On a rehabilitation glove, a strip of cloth along the back of the index finger links the hand's panel to a closed fingertip cap and keeps that cap on. Distances run from the knuckle's axis toward the tip.

- Finger joints at 0, 38 and 61 mm; finger radius there 9.4, 9 and 7.2 mm. They bend by 90, 100 and 70°.
- The panel's edge crosses the finger 2 mm behind the knuckle. A band covers the panel's first 9 mm.
- In the cap, a pocket for a sensor starts at 59 mm. The strip is sewn in under the pocket's floor, 8.8 mm above the finger's axis. The cap is 18.8 mm wide inside at the finger's axis, and 17.7 mm at that floor.
- The strip may resist the knuckle with 0.04 N m at most, and must draw itself flat again when the finger straightens.
- It is washed often. 500 are needed a year.

Bending all three joints lengthens the finger's back by about 43 mm, while only some 61 mm of strip lie free between panel and cap. The cloth must therefore stretch by 70% and come back. Nylon-elastane knit, 1 mm thick, bears 150% and pulls about 0.2 N per mm of width at double length. It is cut flat with its stretch along the finger, then shaped on a former.

At 16.6 mm wide it pulls 0.2 × 16.6 × 0.7 = 2.3 N. About 10 mm above the knuckle's axis, that makes 0.023 N m. The width also fits flat inside the cap, where 13 mm are lapped under the pocket.

At the panel's edge the strip flares to 17.5 mm. Behind it, a tail 12 mm long, which narrows to 13 mm at its end, gives the seam its lap. Two rows of stitches follow each long edge, and the strip bows slightly toward the thumb.

CAD program (CadQuery, mm):

```python
"""Index strip, as it lies on the glove.

The origin is at the wrist: X runs toward the elbow, Y toward the thumb, Z up. The index knuckle's axis passes through (-83, 27, 21.5);
from there the finger points toward -X, turned 15.5 degrees toward the thumb and 9 degrees down.
"""

import math
import cadquery as cq

ARM_END = 135
LIMB = [(-110, -38, 35, 19, 31, 2.4), (-82, -39, 34, 13, 35, 2.4), (-60, -39, 35, 7, 38, 2.5), (-40, -37, 34, 3, 41, 2.4), (-20, -33, 31, 3, 44, 2.3),
        (0, -29, 29, 10, 48, 2.2), (22, -29, 29, 9, 49, 2.3), (44, -32, 32, 8, 49.2, 2.6), (75, -33, 33, 8, 50, 2.6), (104, -33, 33, 8, 50, 2.6), (ARM_END, -34, 34, 6, 52, 2.4)]
AT = (-83, 27)  # the index knuckle
SPREAD, DROOP = 15.5, 9
BONES, RADII = (38, 23, 24), (9.4, 9, 7.2, 7.15)
NEOPRENE = 1.5
STRIP_T = 1
SEAM = 0.04  # between two layers; seams are zigzagged, so that they stretch
MARGIN = 1.6  # trimmed off a shaped cloth
STITCH_W, STITCH_DEEP, STITCH_PITCH = 0.7, 0.35, 3  # width and depth of a row of topstitching, and the spacing of its sections
BACK = [(-110, -43, 37, 8, 5.2, 7), (-90, -43, 37, 8, 5.2, 7), (-78, -42, 37, 9, 5.5, 7), (-66, -41, 36, 10, 8.6, 10), (-53, -40, 35, 11, 10.5, 15), (-35, -38, 35, 12, 10.7, 15),
        (-18, -36, 34, 13, 10.2, 14), (6, -31, 31, 14, 7.2, 14), (27, -30, 31, 14, 6.8, 17), (44, -34, 34, 15, 8, 27), (60, -38, 38, 16, 8, 27)]
KNUCKLES = [(-50, -55), (-42, -64), (-19, -79), (3, -86), (21, -85), (37, -80), (50, -73)]  # y, x of the knuckle band's front edge
PANEL_SET = 3
TUCK_ROOM = [(6, 0), (21, 1.7), (30, 1.7), (44, 1.45), (60, 1)]  # x, height of panel and yoke off the arm
STRIP_W, STRIP_CURL, STRIP_BLEND, STRIP_STITCH, STRIP_BOW = 16.6, 12.5, 20, (1.5, 3.6), 2.5
STRIP_FLARE = (8.5, 9, 2.4)
STRIP_TAIL, STRIP_TAIL_W = 12, 13  # lapped on the panel under the knuckle band, and box-stitched to it
STRIP_LAP = 13  # each strip runs this far under the divider in its cap, and is bar-tacked to it and to the cap's sides
CAP_MOUTH, CAP_TIP, CAP_FLOOR, CAP_POCKET = -8, 27, 8.8, -2

TURN, SLOPE = math.radians(180 - SPREAD), math.radians(DROOP)
LAST = sum(BONES[:-1])
STRIP_END = (LAST + CAP_POCKET + STRIP_LAP) * math.cos(SLOPE) + RADII[2] * math.sin(SLOPE)


def along(rows, x):
    """The columns of a table at x, on smooth curves through its rows."""
    k = min(max(sum(r[0] <= x for r in rows) - 1, 0), len(rows) - 2)
    before, a, b, after = rows[max(k - 1, 0)], rows[k], rows[k + 1], rows[min(k + 2, len(rows) - 1)]
    h = b[0] - a[0]
    t = min(max((x - a[0]) / h, 0), 1)
    values = []
    for i in range(1, len(a)):
        p, q = (b[i] - before[i]) / (b[0] - before[0]), (after[i] - a[i]) / (after[0] - a[0])
        inside = a[i] + (b[i] - a[i]) * t * t * (3 - 2 * t) + h * t * (1 - t) * (p * (1 - t) - q * t)
        values.append(inside + (x - a[0] - t * h) * (q if t else p))
    return values


def steps(a, b, count):
    return [a + (b - a) * k / count for k in range(count + 1)]


def ease(t):
    t = min(max(t, 0), 1)
    return t * t * (3 - 2 * t)


def over(height, t):
    """The surface that lies t above another, measured square to it."""
    def lifted(x, y):
        dx, dy = (height(x + 0.5, y) - height(x - 0.5, y)), (height(x, y + 0.5) - height(x, y - 0.5))
        return height(x, y) + t * math.sqrt(1 + dx * dx + dy * dy)
    return lifted


def seat(height, x, y, span=1):
    """The plane that touches a surface at (x, y)."""
    along_x = cq.Vector(2 * span, 0, height(x + span, y) - height(x - span, y))
    along_y = cq.Vector(0, 2 * span, height(x, y + span) - height(x, y - span))
    return cq.Plane(cq.Vector(x, y, height(x, y)), along_x, along_x.cross(along_y))


def sheet(height, outline):
    """A surface that reaches a little past a plan outline."""
    box = outline.val().BoundingBox()
    xs = steps(box.xmin - MARGIN, box.xmax + MARGIN, max(round(box.xlen / 2), 8))
    ys = steps(box.ymin - MARGIN, box.ymax + MARGIN, max(round(box.ylen / 1.5), 6))
    return cq.Face.makeSplineApprox([[cq.Vector(x, y, height(x, y)) for y in ys] for x in xs], tol=0.02, minDeg=3, maxDeg=3)


def cloth(height, outline, t):
    """Cloth that lies on a surface, trimmed straight down along its outline."""
    layer = cq.Workplane(obj=sheet(height, outline).thicken(t))
    return layer.intersect(outline.extrude(400))


def stitching(height, run, wide, deep, pitch):
    """The furrow that a row of stitches draws into a surface."""
    path, sections = cq.Edge.makeSpline([cq.Vector(x, y, 0) for x, y in run]), []
    for u in steps(0, 1, max(round(path.Length() / pitch), 2)):
        point = path.positionAt(u)
        here = seat(height, point.x, point.y)
        up, aside = here.zDir * deep, here.zDir.cross(path.tangentAt(u)).normalized() * wide
        sections.append(cq.Wire.makePolygon([here.origin - up, here.origin + up + aside, here.origin + up - aside], close=True))
    return cq.Workplane(obj=cq.Solid.makeLoft(sections))


def skin(x, y):
    """Underside of the back panel: an arch across the hand that lies on its crown."""
    y0, y1, sag = along(BACK, x)[:3]
    u = (2 * y - y0 - y1) / (y1 - y0)
    return along(LIMB, x)[3] - SEAM + along(TUCK_ROOM, max(x, TUCK_ROOM[0][0]))[0] * ease((x - TUCK_ROOM[0][0]) / 8) - sag * (0.25 * u ** 2 + 0.75 * u ** 4)


panel_top = over(skin, NEOPRENE + SEAM)


def knuckle_x(y):
    return along(KNUCKLES, y)[0]


def strip_point(s, side):
    """Plan point of the strip, s along the finger from its knuckle and side off its middle."""
    return (AT[0] + s * math.cos(TURN) - side * math.sin(TURN), AT[1] + s * math.sin(TURN) + side * math.cos(TURN))


def strip_root(side):
    """Where it crosses the panel's front edge."""
    s = 0
    for _ in range(8):
        x, y = strip_point(s, side)
        s += x - knuckle_x(y) - PANEL_SET
    return s


def strip_edge(way, inset=0.0):
    """From the panel's edge to the strip's end; way 1 is the side away from the thumb."""
    flare, drift = STRIP_FLARE[way > 0], STRIP_FLARE[2]
    root = strip_root(way * flare) + 2 * inset
    rows = [(0, flare, 0), (0.4, STRIP_W / 2, drift), (0.72, STRIP_W / 2, 0.05 * drift), (1, STRIP_W / 2, 0)]
    return [strip_point(root + (STRIP_END - root - 2 * inset) * u, way * (along(rows, u)[0] - inset) - along(rows, u)[1]) for u in steps(0, 1, 10)]


root = strip_root(0)
knuckle_z = skin(*AT) - 1.06 * RADII[0] - 0.2
rises = [(0, RADII[0] + 0.25), (BONES[0], RADII[1] + 0.25), *[(LAST + x, CAP_FLOOR - STRIP_T - SEAM) for x in (CAP_POCKET, CAP_POCKET + STRIP_LAP, CAP_TIP)]]
crown = [(x * math.cos(SLOPE) + z * math.sin(SLOPE), knuckle_z - x * math.sin(SLOPE) + z * math.cos(SLOPE)) for x, z in rises]
mouth = STRIP_END - STRIP_LAP + CAP_MOUTH - CAP_POCKET


def strip_height(x, y):
    """On the panel, bowed and curled over the finger, and flat again in the cap."""
    s = (x - AT[0]) * math.cos(TURN) + (y - AT[1]) * math.sin(TURN)
    side = (y - AT[1]) * math.cos(TURN) - (x - AT[0]) * math.sin(TURN)
    bow = STRIP_BOW * math.sin(math.pi * min(max((s - root) / (mouth - root), 0), 1)) ** 2
    curled = along(crown, s)[0] + bow - side ** 2 / (2 * STRIP_CURL) * ease((STRIP_END - STRIP_LAP - s) / STRIP_BLEND)
    lying = panel_top(x, y)
    return lying + (curled - lying) * ease((knuckle_x(y) + PANEL_SET - x) / STRIP_BLEND)


tail = [strip_point(strip_root(side) - STRIP_TAIL, side) for side in (-STRIP_TAIL_W / 2, STRIP_TAIL_W / 2)]
outward, back = strip_edge(1), strip_edge(-1)[::-1]
outline = (
    cq.Workplane("XY", origin=(0, 0, -200))
    .moveTo(*tail[0])
    .lineTo(*tail[1])
    .lineTo(*outward[0])
    .spline(outward[1:], includeCurrent=True)
    .lineTo(*back[0])
    .spline(back[1:], includeCurrent=True)
    .close()
)

piece = cloth(strip_height, outline, STRIP_T)
for way in (-1, 1):
    for inset in STRIP_STITCH:
        piece = piece.cut(stitching(over(strip_height, STRIP_T), strip_edge(way, inset), STITCH_W, STITCH_DEEP, STITCH_PITCH))

result = piece
```
